- A battery of 150 x 180 x 100 mm (wide, long, high) and 4.6 kg stands on a robot's chassis plate. This part holds it down and sideways.
- The battery slides in and out lengthwise for service, and the part stays in place meanwhile.
- Ends of the battery are held by other parts.
- Datum: chassis plate's top, middle of the battery's width. The plate is 6 mm aluminium and can be drilled and tapped.
- Two posts stand beside the battery; 190 mm is free between them.
- Cables lie across the top; a deck begins 120 mm above the plate.
- Load: the battery's weight, 45 N, in any direction when the robot is laid down.
- 150 a year, dry indoor use.

A loose strap would have to be undone at each battery change, so this is a fixed sleeve: a top-hat section, 100 mm long, folded from 2 mm stainless sheet. It needs no coating that the sliding battery could scrape off.

Inside it measures 151 x 101 mm, which leaves 0.5 mm each side and 1 mm above. The feet end 94 mm from the middle, just inside the posts. Four 4.5 mm holes, 174 x 76 mm apart, take M4 screws into the plate, with room for their heads beside the bends.

If one leg alone held the battery's 45 N at its top, the stress at its foot would be 45 × 101 / 67 = 68 MPa, well below the steel's yield. The flat roof doubles as a shelf for the cables.

The part in FreeCAD (millimetres):

```python
"""Battery strap. A sleeve that stays on the chassis: the battery slides through it, and the looms lie on its roof."""

import math

import FreeCAD as App
import Part
from FreeCAD import Vector

DOWN = Vector(0, 0, -1)
CLEAR = {2: 2.4, 2.5: 2.9, 3: 3.4, 4: 4.5, 5: 5.5, 6: 6.6, 8: 9}  # ISO 273 clearance holes


def grid(xs, ys):
    return [(x, y) for x in xs for y in ys]


def corners(dx, dy, x=0, y=0):
    return grid((x - dx / 2, x + dx / 2), (y - dy / 2, y + dy / 2))


BATTERY = (150, 180, 100)
BATTERY_PLAY = 0.5
THIN = 2
STRAP_W = 100
STRAP_FOOT = 94
STRAP_HOLES = corners(174, 76)


def on_z(points, z):
    return [Vector(x, y, z) for x, y in points]


def drill(shape, d, spots, depth, way=DOWN):
    return shape.cut([Part.makeCylinder(d / 2, depth, p, way) for p in spots])


def rounded(outline):
    """The face inside a closed outline of (corner, radius); radius 0 leaves the corner sharp."""
    bends = []
    for k, (p, r) in enumerate(outline):
        if r == 0:
            bends.append((p, p, p))
            continue
        u = (outline[k - 1][0] - p).normalize()
        v = (outline[(k + 1) % len(outline)][0] - p).normalize()
        half_angle = u.getAngle(v) / 2
        reach = r / math.tan(half_angle)
        middle = p + (u + v).normalize() * (r / math.sin(half_angle) - r)
        bends.append((p + u * reach, middle, p + v * reach))
    edges = []
    for k, (start, middle, end) in enumerate(bends):
        edges.append(Part.LineSegment(bends[k - 1][2], start).toShape())
        if outline[k][1] > 0:
            edges.append(Part.Arc(start, middle, end).toShape())
    return Part.Face(Part.Wire(edges))


def folded(t, *middle):
    """The section of a sheet whose middle runs through the points, bent at an inside radius of one thickness."""
    points = [Vector(x, 0, z) for x, z in middle]
    normals = [Vector(0, -1, 0).cross(b - a).normalize() for a, b in zip(points, points[1:])]
    mitres = [normals[0]]
    mitres += [(a + b) * (1 / (1 + a.dot(b))) for a, b in zip(normals, normals[1:])]
    mitres.append(normals[-1])
    left, right = [], []
    for k, (p, m) in enumerate(zip(points, mitres)):
        if k in (0, len(points) - 1):
            left_radius = right_radius = 0
        elif normals[k - 1].cross(normals[k]).y < 0:
            left_radius, right_radius = t, 2 * t
        else:
            left_radius, right_radius = 2 * t, t
        left.append((p + m * (t / 2), left_radius))
        right.append((p - m * (t / 2), right_radius))
    return rounded(right + left[::-1])


def top_hat(t, half, foot, foot_level, crown_level):
    """Feet, legs and crown; all sizes to the middle of the sheet."""
    return folded(t, (-foot, foot_level), (-half, foot_level), (-half, crown_level), (half, crown_level), (half, foot_level), (foot, foot_level))


section = top_hat(THIN, BATTERY[0] / 2 + BATTERY_PLAY + THIN / 2, STRAP_FOOT, THIN / 2, BATTERY[2] + 2 * BATTERY_PLAY + THIN / 2)
part = section.translated(Vector(0, -STRAP_W / 2, 0)).extrude(Vector(0, STRAP_W, 0))
part = drill(part, CLEAR[4], on_z(STRAP_HOLES, THIN), THIN)

result = part
Part.show(result)
```
